A motor driver board on a camera slider needs a housing that also cools it: its driver chip gives off 4.4 W in air of up to 40 °C. The housing stands on a drive unit with two M4 threads 33 mm apart; their midpoint is the datum. The unit's top ends 4 mm behind them, and a motor lies 0.35 mm below that level, so nothing may project downward. The board is 40 × 56 mm and 1.6 mm thick, its middle 37 mm behind the datum, with M3 holes on 33 × 49 mm. It stands on 3 mm spacers over a 15 × 15 mm heat pad, and its plugs rise 6 mm. Two 9 mm round sockets leave to the right and one to the front, and two 4 mm leads in 6 mm grommets to the back. A flat lid closes the top. Build 60 a year.

Heat makes this a metal box. A 3 mm pad of 5 W/mK passes 4.4 W into the floor at about 12 K. The box is pocketed from 6061 plate, 48 × 82 × 22 mm, and anodised.

The floor is 4 mm thick. An M3×8 screw through board and spacer then ends 0.6 mm short of the underside, clear of the motor. The walls are 3 mm. Inner corners of 7.5 mm suit the cutter and leave metal for an M2.5 lid thread in each corner, so no bosses are needed.

The 9.1 mm socket holes are centred 15 mm up, which keeps their barrels above the board. The two 6 mm grommet holes lie in the back wall, 12 mm apart. Two 4.5 mm holes in the floor, in front of the board, take the mounting screws.

CAD program (build123d, mm):

```python
"""Driver box. The origin is the middle of its underside; the brief's datum, midway between the M4 threads, lies at (0, -31, 0)."""

from math import radians, tan
from build123d import *

INCH = 25.4
UP = (0, 0, 1)
DOWN = (0, 0, -1)
LEFT = (-1, 0, 0)
FRONT = (0, -1, 0)
BACK = (0, 1, 0)
SIDES = (-1, 1)
STUD_D = INCH * 3 / 8  # 3/8-16 UNC, the tripod and camera thread of ISO 1222
SOCKET_D = 9  # M9 x 0.6, push-pull connectors of size 0B
SOCKET_HOLE = 9.1
AERIAL_D = INCH / 4
PITCH = {2.5: 0.45, 3: 0.5, 4: 0.7, 5: 0.8, 6: 1, 8: 1.25, SOCKET_D: 0.6, STUD_D: INCH / 16, AERIAL_D: INCH / 36}
TAP_DRILL = {2.5: 2.05, 3: 2.5, 4: 3.3, 5: 4.2, 6: 5, 8: 6.8, STUD_D: 8}
CLEAR = {2.5: 2.9, 3: 3.4, 4: 4.5, 5: 5.5, 6: 6.6, 8: 9, STUD_D: 10}
DRILL_POINT = 118
CORNER = 7.5
BOX_W = 48
BOX_L = 82
BOX_H = 22
CASE_WALL = 3
CASE_FLOOR = 4
LID_INSET = 3.4
BOX_BOLTS = [(s * 16.5, -31) for s in SIDES]
BOX_BOARD_Y = 6
BOX_LEADS = [(s * 6, BOX_L / 2, 16) for s in SIDES]  # a grommet each for the brake's lead and the motor's
GROMMET_HOLE = 6
BOX_SOCKETS = [(BOX_W / 2, y, 15) for y in (-24, BOX_BOARD_Y)]
BOX_SPARE_SOCKET = (0, -BOX_L / 2, 15)
DRIVE_BOARD = (56, 40)
BOARD_INSET = 3.5


def corners(length, width, inset=0.0, centre=(0, 0)):
    return [(centre[0] + a * (length / 2 - inset), centre[1] + b * (width / 2 - inset)) for a in SIDES for b in SIDES]


def facing(point, way):
    """The place at a point whose z runs along way."""
    return Plane(point, z_dir=way).location


def outline(*points, mode=Mode.ADD):
    """Sketches a polygon; a third number rounds that corner."""
    face = Face(Wire.make_polygon([p[:2] for p in points]))
    for x, y, radius in (p for p in points if len(p) == 3):
        face = face.fillet_2d(radius, [face.vertices().sort_by_distance((x, y, 0))[0]])
    add(face if face.normal_at().Z > 0 else -face, mode=mode)


def turned(*points, mode=Mode.ADD):
    """Revolves corners (diameter, z) about z; a third number chamfers that corner."""
    plain, rim = [Vector(p[0] / 2, p[1]) for p in points], []
    for k, (point, here) in enumerate(zip(points, plain)):
        near = (plain[k - 1], plain[(k + 1) % len(plain)])
        rim += [here + (n - here).normalized() * point[2] for n in near] if len(point) == 3 else [here]
    with BuildSketch(Plane.XZ) as section:
        outline(*[(p.X, p.Y) for p in rim])
    revolve(section.sketch, Axis.Z, mode=mode)


def bore(points, way, *steps):
    """Holes that run along way, by (diameter, depth) from the mouth."""
    with BuildPart(mode=Mode.PRIVATE) as cutter:
        turned((0, steps[0][1]), *steps, *([(0, steps[-1][1])] if steps[-1][0] else []))
    with Locations(*[facing(p, way) for p in points]):
        add(cutter.part, mode=Mode.SUBTRACT)


def cone(d):
    """The length of a drill's point."""
    return d / 2 / tan(radians(DRILL_POINT / 2))


def drilled(points, way, d, depth):
    bore(points, way, (d, 0), (d, depth))


def tapped(points, way, d, engaged):
    """Blind threads for screws that go in by engaged."""
    thread, core = engaged + 2 * PITCH[d], engaged + 4 * PITCH[d]
    bore(points, way, (d, 0), (d, thread), (TAP_DRILL[d], thread), (TAP_DRILL[d], core), (0, core + cone(TAP_DRILL[d])))


def case(length, width, height):
    """An open box with a thread for the lid in each corner."""
    with BuildSketch() as outside:
        RectangleRounded(length, width, 2)
    extrude(outside.sketch, height)
    with BuildSketch(Plane.XY.offset(CASE_FLOOR)) as inside:
        RectangleRounded(length - 2 * CASE_WALL, width - 2 * CASE_WALL, CORNER)
    extrude(inside.sketch, height, mode=Mode.SUBTRACT)
    tapped([(x, y, height) for x, y in corners(length, width, LID_INSET)], DOWN, 2.5, 6)


with BuildPart() as box:
    case(BOX_W, BOX_L, BOX_H)
    drilled([(x, y, 0) for x, y in BOX_BOLTS], UP, CLEAR[4], CASE_FLOOR)
    drilled([(x, y, 0) for x, y in corners(*DRIVE_BOARD[::-1], BOARD_INSET, (0, BOX_BOARD_Y))], UP, 3, CASE_FLOOR)
    drilled(BOX_SOCKETS, LEFT, SOCKET_HOLE, CASE_WALL + 1)
    drilled([BOX_SPARE_SOCKET], BACK, SOCKET_HOLE, CASE_WALL)
    drilled(BOX_LEADS, FRONT, GROMMET_HOLE, CASE_WALL)

result = box.part
```
